Grip is what this part is for: two of them drive and steer a 0.2 kg toy bumper car on wood, tile and thin carpet, at up to 0.9 m/s.

It goes on a plastic rim 22 mm across and 6 mm wide. On the inner side a flange of 23.6 mm stops it; the outer side is open, and it is pushed on from there by hand or with a cone. The axle's middle must stand 14 mm above the floor. Above the wheel, the body leaves 15 mm from the axle.

Each wheel carries about 1 N and should pull 0.8 N before it slips. Sideways scrub is constant, as the car turns on the spot. It has to stay on without glue. 400,000 a year.

Pulling 0.8 N under a load of 1 N takes a friction of 0.8, which hard plastic doesn't reach on a smooth floor. A soft TPE does, and it is injection moulded like any thermoplastic.

The outside is 28 mm, twice the axle's height, and the width is the rim's 6 mm. The bore is 21.5 mm, so the tyre stretches by 0.5 mm, or 2.3 %, on the rim. That holds it without glue, and it still goes on easily. The stretch adds about 0.2 mm to the radius, well inside the body's 15 mm.

Round the tread run 32 cross grooves, 0.5 mm deep and 1.1 mm wide, at a pitch of 2.75 mm. They give edges that bite into carpet and leave more than half the tread in contact on a smooth floor. The mould parts at a side wall, so no flash line crosses the tread.

CAD program (CadQuery, mm):

```python
"""Tyre."""

import cadquery as cq

WHEEL_D = 28
WHEEL_W = 6
RIM_D = 22
TREADS = 32
TYRE_STRETCH = 0.5

bore = cq.Workplane("XY").circle((RIM_D - TYRE_STRETCH) / 2).extrude(WHEEL_W, taper=0.6)

tyre = (
    cq.Workplane("XY")
    .circle(WHEEL_D / 2)
    .extrude(WHEEL_W)
    .polarArray(WHEEL_D / 2, 180 / TREADS, 360, TREADS)
    .rect(1, 1.1)
    .cutBlind(WHEEL_W)
    .cut(bore)
)

result = tyre
```
